A free-standing control pedestal has foot pedals on a floor plate and a small console at hand height. This part joins the two and leads the pedals' cables up. Heights are from the plate's top.

1. The console's floor sits at 812 mm, with a 36 mm cable opening over this part's middle.
2. Three leads of 5.6 mm come from the pedals in front and enter at height 32, through a grommet for a 25 mm hole in 3 mm wall.
3. A 12 mm trailing cable runs down the back, held by three clips with M5 screws at heights 102, 387 and 672.
4. A carrying peg is welded to the front at 612 mm.
5. An operator may lean on the console with 200 N at 900 mm.

Workshop floor, wet mopping. 100 a year.

The cables decide on a hollow section, and flat sides suit the grommet, the clips and the peg. A square tube 45 × 45 × 3 in S235 leaves 39 mm inside, more than the console's 36 mm opening. It is sawn to 812 mm and welded at both ends.

Leaning gives about 174 N m at the cable hole, the weakest place, because the hole removes over half of the front wall. I work out roughly 46 MPa there.

The hole is 25 mm, in the front wall only, 32 mm up. The 3 mm wall is what the grommet needs, but it is too thin for a lasting M5 thread. So the back has three 7 mm holes for rivet nuts, lightly countersunk so that their heads sit nearly flush. They stand 8 mm off centre, because a clip's loop lies beside its screw.

The part in CadQuery (millimetres):

```python
"""Pedestal post."""

import cadquery as cq

RIVET_HOLE, RIVET_HEAD = {5: 7, 8: 11}, 1  # for rivet nuts; their small countersunk heads are so much wider
CLIP_REACH = 16
PLATE_T = 8
POST = 45
POST_WALL = 3
CABLE_Z = 40
GROMMET_D = 25
POST_CLIP_ZS = (110, 395, 680)
CONSOLE_LOW = 820


def bar(w, h, length, r):
    """An upright bar with rounded corners."""
    return cq.Workplane("XY").rect(w, h).extrude(length).edges("|Z").fillet(r)


def box_section(w, h, wall, length):
    return bar(w, h, length, 2 * wall).cut(bar(w - 2 * wall, h - 2 * wall, length, wall))


front = cq.Workplane("XZ", origin=(0, -POST / 2, 0))
rear = cq.Workplane("ZX", origin=(0, POST / 2, 0))

result = (
    box_section(POST, POST, POST_WALL, CONSOLE_LOW - PLATE_T)
    .copyWorkplane(front)
    .pushPoints([(0, CABLE_Z - PLATE_T)])
    .hole(GROMMET_D, POST_WALL)  # for the pedals' leads
    .copyWorkplane(rear)
    .pushPoints([(z - PLATE_T, CLIP_REACH / 2) for z in POST_CLIP_ZS])
    .cskHole(RIVET_HOLE[5], RIVET_HOLE[5] + RIVET_HEAD, 90, POST_WALL)
)
```
